We need 24,000 of these a year: the hard core of the small rollers round an omniwheel's rim, 24 to a robot.

The core turns freely on a fixed, hardened steel pin of 3 mm, between two flat faces 40 mm apart. A soft tyre is moulded over it: a barrel 39 mm long, 23 mm across in the middle and 15 mm at its ends, centred between the faces. The tyre must neither come off nor rub on those faces.

At worst one roller carries 95 N, when the robot brakes and stands on two wheels. At 0.66 m/s it turns at 550 rpm on the barrel's middle, and at up to 820 rpm near its ends. It runs dry, indoors, with floor dust about, and nobody will oil it.

The core is both bearing and carrier, so the material has to run dry on steel and survive a second moulding. PA6 does both. A separate bush would add a part to every roller for a load of only 95 / (3 × 39.5) = 0.8 MPa, averaged over the bore, though its narrower middle takes more.

It is 39.5 mm long. That leaves 0.25 at each end between the faces, and the core stands 0.25 proud of the tyre at each end, so nylon takes the side thrust and the soft tyre doesn't rub.

The bore is 3.2 mm in the middle and opens to about 3.5 at the ends. The outside falls from 8.4 to about 7.7. Both are draft from a parting line at mid-length, so two mould halves with a core pin each release it. The fatter middle also keys the tyre against sliding off either end.

The model, in build123d:

```python
"""Roller core."""

import math
from build123d import *

DRAFT = 1
ROLLER_LONG = 39
ROLLER_CORE_D = 8.4
PIN_D = 3


def tan(degrees):
    return math.tan(math.radians(degrees))


def spun(points):
    with BuildPart() as piece:
        with BuildSketch(Plane.XZ):
            Polygon(*points, align=None)
        revolve(axis=Axis.Z)
    return piece.part


ROLLER_GAP = 0.5


def roller_core(hollow):
    end, taper = ROLLER_LONG / 2 + ROLLER_GAP / 2, ROLLER_LONG / 2 * tan(DRAFT / 2)
    inside = [(PIN_D / 2 + 0.1 + abs(z) / end * taper, z) for z in (end, 0, -end)] if hollow else [(0, end), (0, -end)]
    return spun([(ROLLER_CORE_D / 2 - 2 * taper, -end), (ROLLER_CORE_D / 2, 0), (ROLLER_CORE_D / 2 - 2 * taper, end), *inside])


with BuildPart() as core:
    add(roller_core(True))

result = core.part
```
